A drone carries 10 litres of pesticide mix in one tank beneath its frame. Positions are from the drone's centre at ground level, X to the rear.

- It hangs from four welded bosses, 14 mm spigots, on its top at (±138, ±42), height 346.
- Leg tubes, 20 mm thick, cross above it at X ±159, axis height 360. They turn down at Y ±177 with a 50 mm bend, leaning 15.5° forward and 6.5° outward.
- A pump bracket bolts to a flat front wall at X −187: four 7 mm rivet nuts at Y ±56, heights 304 and 324.
- The outlet boss, 20 mm, is central underneath, no lower than height 120.
- On top: a filler neck needing a 66 mm hole, within easy reach of one side, and a 12 mm vent.
- It must drain nearly dry, and show its level from outside and the 10 litre mark from both sides.
- Landings triple the load. Sunlight and farm chemicals act on it.
- 200 a year.

A closed hollow body at 200 a year suits rotational moulding. Natural HDPE resists the chemicals and lets the level show through. It must be a UV-stabilised moulding grade, because without a stabiliser natural HDPE turns brittle in sunlight and can crack. The wall is 3 mm, and the outer edges have 12 mm radii so the powder flows and builds evenly.

The body is 374 mm long, 326 mm wide and about 200 mm deep. Its plan corners are cut off for the legs, and the upper corners step in another 7 mm beside them. The lower walls slope to a small flat floor with a 5 mm deep sump at the outlet, so little liquid stays behind.

It holds about 15 litres to the brim, which leaves air above the load. The 10 litre line stands at height 288 on both sides. One side also has a tick for every 2 litres.

The top carries four bosses with about 12 kg between them, counting tank and pump, or about 90 N each on a hard landing. Recessed beads 5 mm deep stiffen it. The filler hole sits at (−70, −100), toward one side. All holes are drilled after moulding, because shrinkage would move moulded ones.

The model, in CadQuery:

```python
"""Tank."""

import math
import cadquery as cq

TANK_TOP, TANK_BOTTOM, TANK_WALL, TANK_EDGE = 346, 147, 3, 12
TANK_X, TANK_Y = 187, 163
TANK_SIDE = [(TANK_X, TANK_TOP), (TANK_X, 256), (151, 216), (151, 186), (72, TANK_BOTTOM)]  # half length, height
TANK_END = [(TANK_Y - 6, TANK_TOP), (TANK_Y, 243), (45, TANK_BOTTOM)]  # half width, height
TANK_PLAN = [(TANK_X, 72), (118, TANK_Y)]
RECESS, RECESS_Z = 7, 284  # the upper corners step in beside the legs
BEAD_R, BEAD_DEPTH, BEADS = 12, 5, [(0, 100, 190, 26), (42, -100, 106, 26), (20, 0, 26, 130), (-67, 12, 26, 106)]  # centre and size; they stiffen the top
TICK_D, TICK_X, TICKS = 1.5, -20, [(202, 16), (229, 16), (250, 16), (269, 16), (288, 50)]  # height and length, every 2 litres; the long one, the fill line, stands on both sides
TANK_BLEND = 6
NECK_AT = (-70, -100)  # as near the side as it can be, for a hand and a filling hose
NECK_HOLE = 66
SUMP_D = 44
SUMP_H = 5
SUMP_ROOT = 1
SUMP_EDGE = 3.5
OUTLET_D = 20
VENT_X, VENT_HOLE = 97, 12
INSERT_D = 7
BOSS_X = 138
BOSS_Y = 42
BOSS_SPIGOT = (14, 14)
BRACKET_Y = 56
BRACKET_Z = (304, 324)
SIDES = (-1, 1)


def tan(degrees):
    return math.tan(math.radians(degrees))


def corners(length, width):
    return [(a * length / 2, b * width / 2) for a in SIDES for b in SIDES]


def drill(part, bores):
    """Cuts drilled holes into the part."""
    for at, along, d, depth in bores:
        at, along = cq.Vector(*at), cq.Vector(*along)
        shank = cq.Solid.makeCylinder(d / 2, depth, at, along)
        tip = cq.Solid.makeCone(d / 2, 0, d / 2 / tan(59), at + along * depth, along)
        part = part.cut(shank.fuse(tip))
    return part


def both_sides(points):
    return [(-a, b) for a, b in points] + points[::-1]


def on_skin(edge, part):
    """Whether the middle of an edge lies on the surface of a part."""
    middle = cq.Vertex.makeVertex(*edge.positionAt(0.5).toTuple())
    return any(middle.distance(shell) < 1e-3 for shell in part.shells().vals())


def tank_core():
    """The tank's flat faces, set in by the radius of its edges."""
    plan = TANK_PLAN + [(-x, y) for x, y in TANK_PLAN[::-1]]
    side, end, top = (
        cq.Workplane(plane).polyline(points).close().offset2D(-TANK_EDGE, "intersection").extrude(2 * TANK_X, both=True)
        for plane, points in (("XZ", both_sides(TANK_SIDE)), ("YZ", both_sides(TANK_END)), ("XY", plan + [(-x, -y) for x, y in plan]))
    )
    return side.intersect(end).intersect(top)


def tank_hollows(inset):
    """What the four corner recesses and the beads take from the tank."""
    (x0, y0), (x1, y1) = TANK_PLAN
    hollows = []
    for a, b in corners(2, 2):
        plane = cq.Plane((a * (x0 + x1) / 2, b * (y0 + y1) / 2, RECESS_Z - inset), (a * (y1 - y0), b * (x0 - x1), 0), (0, 0, 1))
        hollows.append(
            cq.Workplane(plane)
            .center(-RECESS - inset, 0)
            .box(60, 76 + 2 * inset, 120, centered=(False, True, False))
            .edges()
            .fillet(9 + inset)
        )
    for x, y, long, wide in BEADS:
        hollows.append(
            cq.Workplane("XY", origin=(x, y, TANK_TOP - BEAD_DEPTH - inset))
            .box(long + 2 * inset, wide + 2 * inset, 60, centered=(True, True, False))
            .edges()
            .fillet(BEAD_R + inset)
        )
    return hollows


def tank_body(inset):
    """The moulded shape, or with an inset the room in it."""
    rounded = tank_core().solids().val().shell([], TANK_EDGE - inset)
    outer = max(rounded.Shells(), key=lambda shell: shell.Area())
    body = cq.Workplane(obj=cq.Solid.makeSolid(outer))
    for hollow in tank_hollows(inset):
        before = body
        body = before.cut(hollow)
        rim = [e for e in body.edges().vals() if on_skin(e, hollow) and on_skin(e, before)]
        body = body.newObject(rim).fillet(TANK_BLEND - inset)
    radius, skirt, floor = SUMP_D / 2 - inset, SUMP_D / 2 + SUMP_ROOT + 1, TANK_BOTTOM + inset
    root, edge = SUMP_ROOT + inset, SUMP_EDGE - inset
    sump = (
        cq.Workplane("XZ")
        .moveTo(0, floor + 10)
        .lineTo(skirt, floor + 10)
        .lineTo(skirt, floor)
        .lineTo(radius + root, floor)
        .tangentArcPoint((-root, -root))
        .lineTo(radius, floor - SUMP_H + edge)
        .tangentArcPoint((-edge, -edge))
        .lineTo(0, floor - SUMP_H)
        .close()
        .revolve(360, (0, 0, 0), (0, 1, 0))
    )
    return body.union(sump)


def tank_outside():
    """The moulded shape with the ticks that its level is read by."""
    body = tank_body(0)
    for side, ticks in ((1, TICKS), (-1, TICKS[-1:])):
        for z, long in ticks:
            (y0, z0), (y1, z1) = TANK_END[:2] if z > TANK_END[1][1] else TANK_END[1:]
            y = side * (y0 + (y1 - y0) * (z - z0) / (z1 - z0))
            body = body.union(cq.Workplane("YZ", origin=(TICK_X - long / 2, y, z)).circle(TICK_D / 2).extrude(long))
    return body


TANK_BOSSES = corners(2 * BOSS_X, 2 * BOSS_Y)
TANK_FRONT_INSERTS = [(s * BRACKET_Y, z) for s in SIDES for z in BRACKET_Z]
OUTLET_Z = TANK_BOTTOM - SUMP_H
# place, direction, diameter, depth
TANK_BORES = [((x, y, TANK_TOP), (0, 0, -1), BOSS_SPIGOT[0], 5) for x, y in TANK_BOSSES] + [((-TANK_X, y, z), (1, 0, 0), INSERT_D, 5) for y, z in TANK_FRONT_INSERTS]
TANK_BORES += [((VENT_X, 0, TANK_TOP), (0, 0, -1), VENT_HOLE, 5), ((0, 0, OUTLET_Z), (0, 0, 1), OUTLET_D, 5), ((*NECK_AT, TANK_TOP), (0, 0, -1), NECK_HOLE, 5)]

tank = tank_outside().cut(tank_body(TANK_WALL))

result = drill(tank, TANK_BORES)
```
